The back of a humanoid's head, removed to reach cameras and jaw drive. Datum: the head's nod axis, y to the rear, z up.

- The face ends in the plane y = -10 with a 3 mm wall. The head is about 102 mm wide there at z = 108 and closes at about z = 176. The two must read as one smooth head.
- A plate inside has its rear face at y = -3, with pilots for two 2.9 mm tapping screws at x = ±22, z = 129. They are driven from behind.
- The neck's post, 24 mm wide, reaches back to y = 18 and up to z = 88.
- Leads rise behind the neck, so the head stays open below a line from z = 59 at the seam to z = 75 at y = 40.
- It carries only itself. Two a year.

Nothing loads this cover except handling, so a 3 mm ABS shell is enough. Its double curvature and the volume of two a year point to printing. It stands on the seam's rim, which keeps that edge flat where it meets the face.

The screws sit deep inside the head. Two 10 mm posts therefore run from the skin to the plate, bored 6.2 mm for head and driver, with 3.5 mm of plastic left under the head. A 9.5 mm screw then bites 6 mm into the plate.

The lower edge follows the sloping line that the leads need. Where wall and cut meet at a sharp angle, the inside is trimmed to a 1.2 mm land so that no feather edge remains on that line. A notch clears the neck's post by 0.3 mm. Alone, its rear face would run out through the leaning skin near z = 73 and leave a feather edge of about 32° there, some 25 mm wide. Up to z = 76 the notch therefore goes right through the skin, which leaves that edge at least 1.3 mm thick.

The model, in build123d:

```python
"""Skull cover."""

import math
from functools import cache
from build123d import *

PLAY = 0.3  # round the neck's post
CLEAR = {2: 2.4, 2.2: 2.6, 2.5: 2.8, 2.9: 3.4, 3: 3.4}
SPOT = {2: 4.6, 2.2: 4.8, 2.5: 5.4, 2.9: 6.2, 3: 6.4}
POST_W = 24
POST_Y = (-3, 18)
NOTCH_TOP = 76  # up to here the post's notch goes right through the skin
HEAD_WALL, HEAD_SEAM = 3, -10
HEAD_ROWS = [(15, -6, 6, -62, -46, 2), (17, -17, 17, -70, -30, 2), (22, -24, 24, -73, -18, 2), (30, -32, 32, -73, -8, 2), (42, -40, 40, -74, 0, 2.1), (58, -46, 46, -74, 8, 2.2), (72, -49, 49, -74, 18, 2.3), (88, -51, 51, -76, 27, 2.3), (108, -52, 52, -81, 33, 2.3), (128, -51, 51, -82, 34, 2.3), (148, -45, 45, -78, 27, 2.2), (163, -35, 35, -68, 14, 2.1), (173, -22, 22, -53, -2, 2), (178, -9, 9, -38, -17, 2), (179, -3, 3, -31, -24, 2)]
FEATURES = [(0, 61, 6.5, 6.5, 8), (0, 73, 5, 13, 4.5), (8, 58, 4.5, 4, 2.5), (20, 88, 12, 8, -4.5), (20, 101, 15, 5, 1.5), (0, 46, 13, 3.5, 3), (0, 38, 11, 3.5, 2.6), (27, 64, 12, 12, 2), (0, 23, 12, 6, 1.5)]  # nose, bridge, nostrils, eye sockets, brows, lips, cheeks, chin: x, z, half width, half height, rise
SKULL_BASE, RIM_LAND = [(HEAD_SEAM, 59), (40, 75)], 1.2
CHASSIS_T = 7
CHASSIS_Z = (82, 136)
SKULL_SCREW = (22, 129)
SKULL_GRIP = 3.5
X, Y, Z = Vector(1, 0, 0), Vector(0, 1, 0), Vector(0, 0, 1)
CUT = Mode.SUBTRACT
FAR = 300


def at(origin, z=Z, x=None):
    """A place whose z points the given way."""
    return Location(Plane(origin=origin, x_dir=x, z_dir=z))


def both(half):
    return -half, half


def block(xs, ys, zs, mode=Mode.ADD):
    with Locations(Pos(sum(xs) / 2, sum(ys) / 2, sum(zs) / 2)):
        Box(*(abs(b - a) for a, b in (xs, ys, zs)), mode=mode)


def rounds(places, d, z0, z1, mode=Mode.ADD):
    """A cylinder from z0 to z1 at each place."""
    with Locations(*[p * Pos(0, 0, (z0 + z1) / 2) for p in places]):
        Cylinder(d / 2, abs(z1 - z0), mode=mode)


def holes(places, d, z0, z1):
    rounds(places, d, z0, z1, CUT)


def screw_seats(places, d, grip, sink=0):
    """Clearance holes under screw heads, which lie sink below the surface."""
    holes(places, CLEAR[d], -grip - 0.5, 0.5)
    if sink:
        holes(places, SPOT[d], 0, sink)


def outline(points, plane=Plane.XY):
    """A polygon on the plane; a third number rounds that corner."""
    with BuildSketch(plane) as sketch:
        turn = sum(a[0] * b[1] - b[0] * a[1] for a, b in zip(points, [*points[1:], points[0]]))
        Polygon(*[p[:2] for p in points[::1 if turn > 0 else -1]], align=None)
        for x, y, radius in (p for p in points if len(p) > 2):
            fillet(sketch.vertices().sort_by_distance((x, y, 0))[0], radius)
    return sketch.sketch


def even(rows, count):
    """Rows at even steps along curves that pass through the given ones without overshoot."""
    steps = [math.hypot(b[0] - a[0], max(abs(v - u) for u, v in zip(a[1:5], b[1:5]))) for a, b in zip(rows, rows[1:])]
    rates = [[(v - u) / h for u, v in zip(a, b)] for a, b, h in zip(rows, rows[1:], steps)]
    slopes = [rates[0], *([2 * p * q / (p + q) if p * q > 0 else 0 for p, q in zip(a, b)] for a, b in zip(rates, rates[1:])), rates[-1]]
    out = []
    for i in range(count):
        s, k = i * sum(steps) / (count - 1), 0
        while k < len(steps) - 1 and s > steps[k]:
            s, k = s - steps[k], k + 1
        t, h = s / steps[k], steps[k]
        out.append([(1 + 2 * t) * (1 - t) ** 2 * a + t * (1 - t) ** 2 * h * p + t * t * (3 - 2 * t) * b + t * t * (t - 1) * h * q for a, b, p, q in zip(rows[k], rows[k + 1], slopes[k], slopes[k + 1])])
    return out


def section(z, x0, x1, y0, y1, fullness, relief=None):
    """A closed curve at height z: fullness 2 is an ellipse, 4 nearly square. relief(x, z) raises its front."""
    count, points = 56 if relief else 24, []
    for k in range(count):
        turn = 2 * math.pi * k / count
        turn += 0.6 * math.sin(turn) if relief else 0
        u, v = -math.sin(turn), math.cos(turn)
        r = (abs(u) ** fullness + abs(v) ** fullness) ** (-1 / fullness)
        x, y = (x0 + x1 + (x1 - x0) * r * u) / 2, (y0 + y1 + (y1 - y0) * r * v) / 2
        points.append(Vector(x, y - (relief(x, z) * min(-2 * v, 1) if relief and v < 0 else 0), z))
    return Wire([Edge.make_spline(points, periodic=True, parameters=list(range(count + 1)))])


def lofted(rows, wall=0, span=None, count=12, relief=None):
    """The solid through the rows; with a wall, the room inside it; span keeps what lies between two heights."""
    solid = Solid.make_loft([section(z, x0 + wall, x1 - wall, y0 + wall, y1 - wall, n, relief) for z, x0, x1, y0, y1, n in even(rows, count)])
    return (solid & slab(*span)).solids()[0] if span else solid


def slab(z0, z1):
    return Solid.make_box(2 * FAR, 2 * FAR, z1 - z0, Plane((-FAR, -FAR, z0)))


SKULL_SCREWS = [at((x, HEAD_SEAM + CHASSIS_T + SKULL_GRIP, SKULL_SCREW[1]), Y) for x in both(SKULL_SCREW[0])]


def face_relief(x, z, least=-FAR, most=FAR):
    return sum(min(max(rise, least), most) * math.exp(-((x - cx) / w) ** 2 - ((z - cz) / h) ** 2) for x0, cz, w, h, rise in FEATURES for cx in {x0, -x0})


@cache
def head_skin():
    return lofted(HEAD_ROWS, count=56, relief=face_relief)


@cache
def head_room():
    """The skin, drawn in by a wall on every side; it follows the eye sockets, and leaves nose and lips solid."""
    low, high, widest = HEAD_ROWS[0][0], HEAD_ROWS[-1][0], max(r[2] for r in HEAD_ROWS)
    rows = []
    for z, x0, x1, y0, y1, n in HEAD_ROWS:
        wall = HEAD_WALL * min(1, 1.5 * x1 / widest)
        rows.append((low + HEAD_WALL + (z - low) * (1 - 2 * HEAD_WALL / (high - low)), x0 + wall, x1 - wall, y0 + wall, y1 - wall, n))
    return lofted(rows, count=36, relief=lambda x, z: face_relief(x, z, most=0))


@cache
def head_shell():
    with BuildPart() as shell:
        add(head_skin())
        add(head_room(), mode=CUT)
    return shell.part


def blunt_rim(a, b):
    """Takes the feather off the inside of a rim that runs from a to b across the head; the piece lies on the left of that line."""
    along = Vector(0, b[0] - a[0], b[1] - a[1]).normalized()
    plane = Plane(Vector(0, *a), X, X.cross(along)).offset(RIM_LAND)
    add(Solid.extrude((head_room() & Face.make_rect(FAR, FAR, plane)).face(), -2 * RIM_LAND * plane.z_dir), mode=CUT)


with BuildPart() as cover:
    with BuildPart():
        rounds(SKULL_SCREWS, 10, -SKULL_GRIP, 50)
        add(head_skin(), mode=Mode.INTERSECT)
    add(head_shell())
    extrude(outline([*SKULL_BASE, (SKULL_BASE[1][0], FAR), (HEAD_SEAM, FAR)], Plane.YZ), amount=FAR, both=True, mode=Mode.INTERSECT)
    blunt_rim(*SKULL_BASE)
    block(both(POST_W / 2 + PLAY), (HEAD_SEAM, POST_Y[1] + PLAY), (0, CHASSIS_Z[0] + 7), CUT)
    block(both(POST_W / 2 + PLAY), (POST_Y[1], FAR), (0, NOTCH_TOP), CUT)  # takes off the feather behind the post
    screw_seats(SKULL_SCREWS, 2.9, SKULL_GRIP, 50)

result = cover.part
```
